- Job: close the open front of a toy drone's body and carry two lamps and an infrared sensor.
- Datum: floor z = 0, y = 0 on the centreline, x rearward. The body's front edge lies at x −65.2, about 51 wide, from z 30 to 45; its roof's underside is at about z 44.5.
- Lamps: 3 mm LEDs at y ±18, z 39.2, with a 3.8 mm collar whose front face sits at x −63.1.
- Sensor: round nose of 3.8 at y 0, z 41, with a 5 x 5.6 body behind x −65.2.
- Two upright lugs of the lower shell, front faces at x −61.2, offer slots, open at the top, for 1.7 mm screws at y ±9, z 35, driven forward from inside.
- The lower shell has a moulding scar on its front edge at y 24.5 to 25.1, z 38 to 40.4.
- Rotor tips pass above at z 47.4.
- It takes knocks when the drone flies into things. 200,000 a year.

Nothing should show on the front, so the panel is held from behind. Two bosses run back to the lugs at x −61.2 and take the screws. Two tabs reach 1.6 mm in under the roof and keep the roof's edge from being pressed down behind the panel.

ABS, injection moulded, suits a piece with this many bosses and recesses, all drawn along x. The plate is 1.75 mm thick. Its edge slopes back toward the front face, and its top at z 45.3 stays 2.1 mm below the rotor tips.

Each lamp has a 3.1 mm hole through a boss that ends at x −63.1, where the LED's collar stops. The sensor's nose fits a 3.9 mm hole. Lamps and sensor are glued in from behind.

A shallow notch, 0.5 mm deep, in the rear face takes the scar on the lower shell, so the panel can seat flat.

The part in CadQuery (millimetres):

```python
"""Nose panel."""

import math
import cadquery as cq

DRAFT = 1.0
BOSS_DRAFT = 0.8
BODY_SCREW = {"pilot": 1.3, "boss": 4.0}  # thread-forming screws, which lock themselves in their pilots
NOSE_X = -65.2
NOSE_SEAM = 40.4
CHIN_Z = 30.0
SHELL_GATE = (24.5, 25.1, NOSE_SEAM - 2.4)  # y from and to, and foot of the gate in the lower shell's front edge
PANEL_T = 1.8
PANEL_EDGE = [(24.6, CHIN_Z + 0.1, 5.5), (25.8, NOSE_SEAM - 0.6, 12), (25.3, 45.3, 3.8)]
LAMP_Y, LAMP_Z, LAMP_SEAT_X = 18.0, 39.2, -63.1
LAMP_RECESS = [(9, 38.6, 0.8), (12.5, 33.6, 1), (22.6, 33.6, 2.2), (23.4, 43, 2.6), (12, 43, 2)]
EYE_Z, EYE_D = 41.0, 3.8
PANEL_SCREW = (-61.2, 9.0, 35.0)  # end of the boss, y, z
SIDES = (-1, 1)
END_VIEW = "YZ"  # sketches in y and z


def slope(degrees):
    return math.tan(math.radians(degrees))


def rect(x0, x1, y0, y1):
    return [(x0, y0, 0), (x1, y0, 0), (x1, y1, 0), (x0, y1, 0)]


def both(half):
    """A half outline and its mirror image across the first axis."""
    return half + [(x, -y, r) for x, y, r in half[::-1]]


def across(half):
    """A half outline and its mirror image across the second axis."""
    return half + [(-x, y, r) for x, y, r in half[::-1]]


def outline(height, corners, inset=0.0, on=END_VIEW):
    """Wire through counterclockwise corners (x, y, radius), moved inward by inset."""
    points = [cq.Vector(x, y) for x, y, _ in corners]
    path = cq.Workplane(on).workplane(offset=height)
    for i, point in enumerate(points):
        a = (point - points[i - 1]).normalized()
        b = (points[(i + 1) % len(points)] - point).normalized()
        corner = point + cq.Vector(-a.y - b.y, a.x + b.x) * (inset / (1 + a.dot(b)))
        r = corners[i][2] and corners[i][2] - inset
        half_turn = a.getAngle(b) / 2
        start = corner - a * (r * math.tan(half_turn))
        path = path.lineTo(start.x, start.y) if i else path.moveTo(start.x, start.y)
        if r:
            middle = corner + (b - a).normalized() * (r / math.cos(half_turn) - r)
            end = corner + b * (r * math.tan(half_turn))
            path = path.threePointArc((middle.x, middle.y), (end.x, end.y))
    return path.close().val()


def stack(levels, on=END_VIEW):
    """Straight loft through levels (height, corners, inset)."""
    wires = [outline(height, corners, inset, on) for height, corners, inset in levels]
    return cq.Workplane(obj=cq.Solid.makeLoft(wires, True))


def pad(corners, root, tip, draft=DRAFT):
    """A pad, rib or pocket: full size at its root or mouth, leaning in toward its tip."""
    return stack([(root, corners, 0), (tip, corners, abs(tip - root) * slope(draft))])


def boss(places, d, root, tip, draft=BOSS_DRAFT):
    """Round bosses: d at the root, leaning in toward the tip."""
    high = abs(tip - root)
    toward = cq.Vector(math.copysign(1, tip - root), 0, 0)
    return cq.Workplane(END_VIEW).newObject(
        [cq.Solid.makeCone(d / 2, d / 2 - high * slope(draft), high, cq.Vector(root, y, z), toward) for y, z in places]
    )


def bore(places, d, mouth, floor):
    return cq.Workplane(END_VIEW, origin=(mouth, 0, 0)).pushPoints(places).circle(d / 2).extrude(floor - mouth)


def pilot(places, screw, mouth, floor):
    """A cored hole in which the screw forms its own thread."""
    return boss(places, screw["pilot"] + 0.05, mouth, floor)


back, front = NOSE_X - 0.05, NOSE_X - PANEL_T
panel = stack([(back, across(PANEL_EDGE), 0), (back - 0.7, across(PANEL_EDGE), 0.15), (front, across(PANEL_EDGE), 1.1)])

recess = pad(LAMP_RECESS, front - 0.1, front + 0.7, 25)
panel = panel.cut(recess).cut(recess.mirror("XZ"))
panel = panel.cut(
    stack(
        [
            (CHIN_Z - 0.5, both([(front - 1, 6.8, 0), (front + 0.95, 6.2, 0)]), 0),
            (35.2, both([(front - 1, 8.8, 0), (front - 0.05, 8.2, 0)]), 0),
        ],
        "XY",
    )
)

lamps = [(side * LAMP_Y, LAMP_Z) for side in SIDES]
panel = (
    panel.union(boss(lamps, 5.6, front + 0.8, front + 0.1, 15))
    .union(boss([(0, EYE_Z)], EYE_D + 2.2, front + 0.1, front - 0.3, 30))
    .union(boss(lamps, 5.4, back - 0.1, LAMP_SEAT_X, DRAFT))
)

x, y, z = PANEL_SCREW
screws = [(-y, z), (y, z)]
panel = panel.union(boss(screws, BODY_SCREW["boss"] - 0.3, back - 0.1, x))
panel = panel.cut(pilot(screws, BODY_SCREW, x, x - 4.5))

# tabs under the upper shell's roof
tab = pad(rect(6, 14, 42.8, 44.1), back - 0.1, back + 1.6)
panel = panel.union(tab).union(tab.mirror("XZ"))

# takes the gate's scar
panel = panel.cut(
    pad(rect(SHELL_GATE[0] - 0.5, SHELL_GATE[1] + 0.05, SHELL_GATE[2] - 0.3, NOSE_SEAM + 0.3), back, back - 0.5)
)

panel = panel.cut(bore(lamps, 3.1, front - 1, LAMP_SEAT_X + 1))
panel = panel.cut(bore([(0, EYE_Z)], EYE_D + 0.1, front - 1, back + 1))

result = panel
```
